Places are (right, up) in mm from the shaft axis, seen from the motor.
- Closes the motor end of a vacuum pump's first stage and carries its steel rotor: journal 17.97 mm, relieved for 2 mm beside the rotor, 235 N, 1,440 rpm.
- Cylinder in front: bore 70, centred at (0, −5). It is shifted to set its running gap, then locked by M4 screws at (−42, −3) and (42, 28), with heads 4 mm high.
- The cylinder's 4 mm oil gallery arrives at (42, 0). It must feed the journal, and let a trickle into the space right of the rotor, 30 to 34.6 mm from the axis.
- The cylinder's oil tray, 80 wide with its floor at height 51, needs an end wall 2 mm high.
- Flat housing behind, with O-rings round suction (14 mm, at −34, 40), air (4 mm, at 34, 42) and the shaft (ring 36 × 2 mm).
- 8 mm dowels at (±40.5, −21); M6 bolts at (±42, 14), (±29, −39).
- Oil to 80 °C. 3,000 yearly.

This plate is bearing, end seal and oil manifold at once. Cast iron suits all three: the journal runs directly in a honed 18 mm bore, with no bush to buy and press. It is sand cast, milled, drilled and ground on both faces.

At 12 mm thick it leaves 10 mm of bearing beside the journal's relief, and 235 N ÷ (18 × 10) mm² is 1.3 MPa. One 4.2 mm cross hole from the side meets the gallery and ends in the bearing. Its mouth is tapped M5 for a plug. A 0.4 mm jet at (32.5, 0) opens from the same hole into the pumping space.

The lock screws pass 4.5 mm holes, which let the cylinder shift. Their heads lie in counterbores 4.5 mm deep, 0.5 mm below the face that meets the housing. The dowel holes are 0.015 mm under size, so the dowels stay in this plate. Its top stands at height 53 and dams the tray.

The part in OpenSCAD (millimetres):

```openscad
// Rear plate; z = 0 is its face toward the cylinder. The jet opens where the pumping space
// is already cut off from suction, so that air from the oil is pumped on, away from the inlet.

$fn = 96;
eps = 0.01;

PITCH_5 = 0.8;
CLEAR_4 = 4.5;
CLEAR_6 = 6.6;

function pair(x, y) = [[-x, y], [x, y]];

END_PLATE_T = 12;
STACK_W = 98;
STACK_TOP = 53;
STACK_BOTTOM = -49;
STACK_R = [8, 30];
STACK_STOCK = 2.5;
STACK_TAPER = 1.2;
TIE_BOLTS = concat(pair(42, 14), pair(29, -39));
DOWELS = pair(40.5, -21);
DOWEL_D = 8;
DOWEL_FIT = 0.015;
LOCK_SCREWS = [[-42, -3], [42, 28]];
LOCK_CBORE = [8, 4.5];
BEARING_D = 18;
INLET = [-34, 40];
INLET_D = 14;
AIR = [34, 42];
AIR_D = 4;
GALLERY = [42, 0];
GALLERY_D = 4;
GALLERY_TAP = [5, 5.7];
JET = [32.5, 0];
FIRST_JET = 0.4;

// Vertical holes between two heights; through the plate by default.
module bore(spots, d, from = -eps, to = END_PLATE_T + eps) {
    for (p = spots)
        translate([p[0], p[1], from])
            cylinder(d = d, h = to - from);
}

// Two opposed cones that form a drafted corner, widest at z = 0.
module drafted_corner(r, h) {
    for (m = [0, 1])
        mirror([0, 0, m])
            cylinder(r1 = r, r2 = r - h * tan(STACK_TAPER), h = h);
}

// The cast outline that plates and cylinders share, with stock on both faces and the top; it parts half way.
module stack_casting(t) {
    h = t / 2 + STACK_STOCK;
    translate([0, 0, t / 2])
        hull()
            for (side = [-1, 1]) {
                translate([side * (STACK_W / 2 - STACK_R[0]), STACK_TOP + STACK_STOCK - STACK_R[0], 0])
                    drafted_corner(STACK_R[0], h);
                translate([side * (STACK_W / 2 - STACK_R[1]), STACK_BOTTOM + STACK_R[1], 0])
                    drafted_corner(STACK_R[1], h);
            }
}

module stack_blank(t) {
    intersection() {
        stack_casting(t);
        translate([-STACK_W, -STACK_TOP, 0])
            cube([2 * STACK_W, 2 * STACK_TOP, t]);
    }
}

// A cross hole at z = feed, plugged at its mouth, joins the oil gallery to the bearing.
module cross_hole(feed) {
    translate([0, GALLERY[1], feed])
        rotate([0, 90, 0]) {
            cylinder(d = GALLERY_TAP[0] - PITCH_5, h = STACK_W / 2 + eps);
            translate([0, 0, STACK_W / 2 - GALLERY_TAP[1]])
                cylinder(d = GALLERY_TAP[0], h = GALLERY_TAP[1] + eps);
        }
}

difference() {
    stack_blank(END_PLATE_T);

    bore([[0, 0]], BEARING_D);
    bore(TIE_BOLTS, CLEAR_6);
    bore(DOWELS, DOWEL_D - DOWEL_FIT);
    cross_hole(END_PLATE_T / 2);

    // The gallery ends in the plate, and its jet oils the first stage.
    bore([GALLERY], GALLERY_D, to = END_PLATE_T / 2 + 1);
    bore([JET], FIRST_JET, to = END_PLATE_T / 2);

    bore(LOCK_SCREWS, CLEAR_4);
    bore(LOCK_SCREWS, LOCK_CBORE[0], from = END_PLATE_T - LOCK_CBORE[1]);

    bore([INLET], INLET_D);
    bore([AIR], AIR_D);
}
```
